The hinge of a prosthetic hook runs on two rows of loose balls, and this ring is the inner track of the upper row. Taking the underside of the fixed cheek as zero, sixteen 2.381 mm balls run on a 12.4 mm circle 1.9 mm below it, at 45° contact, pressed down and outward into a race whose 14.81 mm mouth ends at 0.3 mm below. The ring is centred in a 14.5 mm register, 0.6 mm deep in the cheek, and on a 7.98 mm screw journal; a shim of 8 × 10 mm, its top 4.65 mm below the cheek, clamps it up with 6.3 kN. The worst ball carries about 220 N, the grease must stay in through rain and washing up, and the yearly number is 3,000.

A ball load of 220 N on so small a ball needs a hard track, and water rules out plain bearing steel. The ring is turned from 420 stainless bar, hardened, and ground on every face that locates it or carries balls.

The track has a 1.24 mm radius, 4% over the ball's, and wraps the balls from the inside and above. Below it the nose is 9.99 mm across, to match the shim. With an 8 mm bore chamfered by 0.3 mm, about 20 mm² is left to bear on the shim: 6.3 kN gives 310 MPa, easy for hardened steel.

The rim is 14.47 mm across. It drops into the cheek's register with 0.03 mm of play, and at its lower end reaches 0.4 mm into the race's mouth. The gap there is 0.17 mm all round, which holds grease without a rubbing seal.

The part in CadQuery (millimetres):

```python
"""Cone. Inner race of the upper row; z = 0 is the cheek's underside."""

import math
import cadquery as cq

HUB_Z = -9
LAP_GAP = 0.3
BALL_D = 2.381
BALL_CIRCLE_D = 12.4
TRACK_R = 1.24
RACE_L = 3.6
WEB_Z = (HUB_Z - LAP_GAP) / 2
WEB_T = -HUB_Z - LAP_GAP - 2 * RACE_L
RACE_ROW = 2  # from a race's back to the middle of its balls
ROW = WEB_T / 2 + RACE_ROW  # each row from the middle of the web, the moving hub's wall between the two races
LEAD, SMALL_LEAD = 0.3, 0.2  # chamfers of the bore's lower end, and of the rim's upper edge
SLACK = (TRACK_R - BALL_D / 2) * math.sqrt(0.5)  # puts the balls' contact at 45 degrees
NOSE_R = BALL_CIRCLE_D / 2 + SLACK - TRACK_R
REGISTER_D, REGISTER_Z = 14.5, 0.6  # centres the cone in the cheek
RIM_D = REGISTER_D - 0.03  # of the cone, and of the screw's head at the lower row: each shuts its race's mouth to a gap of 0.17, which keeps the grease in
CONE_BORE = 8

outer, bore, row = RIM_D / 2, CONE_BORE / 2, WEB_Z + ROW - SLACK
diagonal = TRACK_R * math.sqrt(0.5)

result = (
    cq.Workplane("XZ")
    .moveTo(NOSE_R + TRACK_R, row + TRACK_R)
    .lineTo(outer, row + TRACK_R)
    .lineTo(outer, REGISTER_Z - SMALL_LEAD)
    .lineTo(outer - SMALL_LEAD, REGISTER_Z)
    .lineTo(bore, REGISTER_Z)
    .lineTo(bore, WEB_Z + LEAD)
    .lineTo(bore + LEAD, WEB_Z)
    .lineTo(NOSE_R, WEB_Z)
    .lineTo(NOSE_R, row)
    .threePointArc(
        (NOSE_R + TRACK_R - diagonal, row + diagonal),
        (NOSE_R + TRACK_R, row + TRACK_R),
    )
    .close()
    .revolve(360, (0, 0, 0), (0, 1, 0))
)
```
